- Holds a machine's hand controls in a row on top, facing up, and covers their wiring.
- Controls, left to right: three push buttons, a stop button, a buzzer. Each needs a 22.5 mm hole and 42 mm of depth. Collars are 29 mm across; the stop button's guard is 57 mm. Fingers need at least 5 mm between them.
- It sits in a U-shaped bracket: inside width 242, floor 2 mm thick, 76 deep. The datum is the middle of the bracket's underside.
- The bracket's ears have holes for M4 screws at height 18, 18 mm either side of the middle.
- A cable gland's nut, 20 mm across its corners, projects inward from the right ear at height 17.
- The top face must be at height 63.
- 20 a year, one per machine.

An open-bottomed pan suits this: the bracket closes it from below, and all wiring is done with the pan upside down on the bench. It is 1.5 mm DC01, laser cut and folded on four sides, then powder coated. The flanges stop short of the corners, so they fold freely and need no welding.

At 242 x 76 mm it fills the space between the ears without play, and they spring apart by the coating's thickness. The sides are 58 mm deep, which clears the 42 mm controls and ends 3 mm above the bracket's floor.

The holes stand at x −98, −52, −4, 47 and 95. The wide guard sets the spacing on the right: 8 mm remain to the button beside it and 5 to the buzzer.

Clinch nuts in the end flanges take the M4 screws, since nobody can hold a loose nut inside the closed box. A 21 mm wide notch in the right flange lets the pan drop over the gland's nut.

The part in OpenSCAD (millimetres):

```openscad
// Button box.

$fn = 96;
eps = 0.01;

CLINCH_4 = 5.4;  // self-clinching nut: shank
SHEET = 1.5;  // covers and panels: thickness
BOX_SIZE = [246, 76, 63];
BOX_CABLE_UP = 17;
BUTTON_X = [-98, -52, -4];
STOP_X = 47;
BUZZER_X = 95;
BUTTON_HOLE = 22.5;
BOX_T = 2;

// A filled channel section with round lower corners.
module trough(w, h, r) {
    hull() {
        for (side = [-1, 1])
            translate([side * (w / 2 - r), r]) circle(r);
        translate([-w / 2, h - 1]) square([w, 1]);
    }
}

// The section of bent sheet; r is the inside radius.
module folded(w, h, t, r) {
    difference() {
        trough(w, h, r + t);
        translate([0, t]) trough(w - 2 * t, h, r);
    }
}

// Sheet with its face on z = 0 and four flanges folded up; the corners are relieved.
module pan(w, h, depth, t = SHEET) {
    rotate([90, 0, 0])
        linear_extrude(h - 5 * t, center = true) folded(w, depth, t, t);
    rotate([90, 0, 90])
        linear_extrude(w - 5 * t, center = true) folded(h, depth, t, t);
}

// Its face is z = 0 and it is open toward +z.
module button_box() {
    w = BOX_SIZE[0];
    depth = BOX_SIZE[1];
    h = BOX_SIZE[2];
    cable_z = h - BOX_CABLE_UP - 10.5;

    difference() {
        pan(w - 2 * BOX_T, depth, h - BOX_T - 3);

        // IEC 60947-5-1
        for (x = concat(BUTTON_X, [STOP_X, BUZZER_X]))
            translate([x, 0, -eps])
                cylinder(d = BUTTON_HOLE, h = SHEET + 2 * eps);

        for (side = [-1, 1], y = [-18, 18])
            translate([side * (w / 2 - BOX_T - SHEET / 2), y, h - 18])
                rotate([0, 90, 0])
                    cylinder(d = CLINCH_4, h = SHEET + 2 * eps, center = true);

        // clears the gland's nut
        translate([w / 2 - 2 * BOX_T, -10.5, cable_z])
            cube([2 * BOX_T, 21, h - cable_z]);
    }
}

button_box();
```
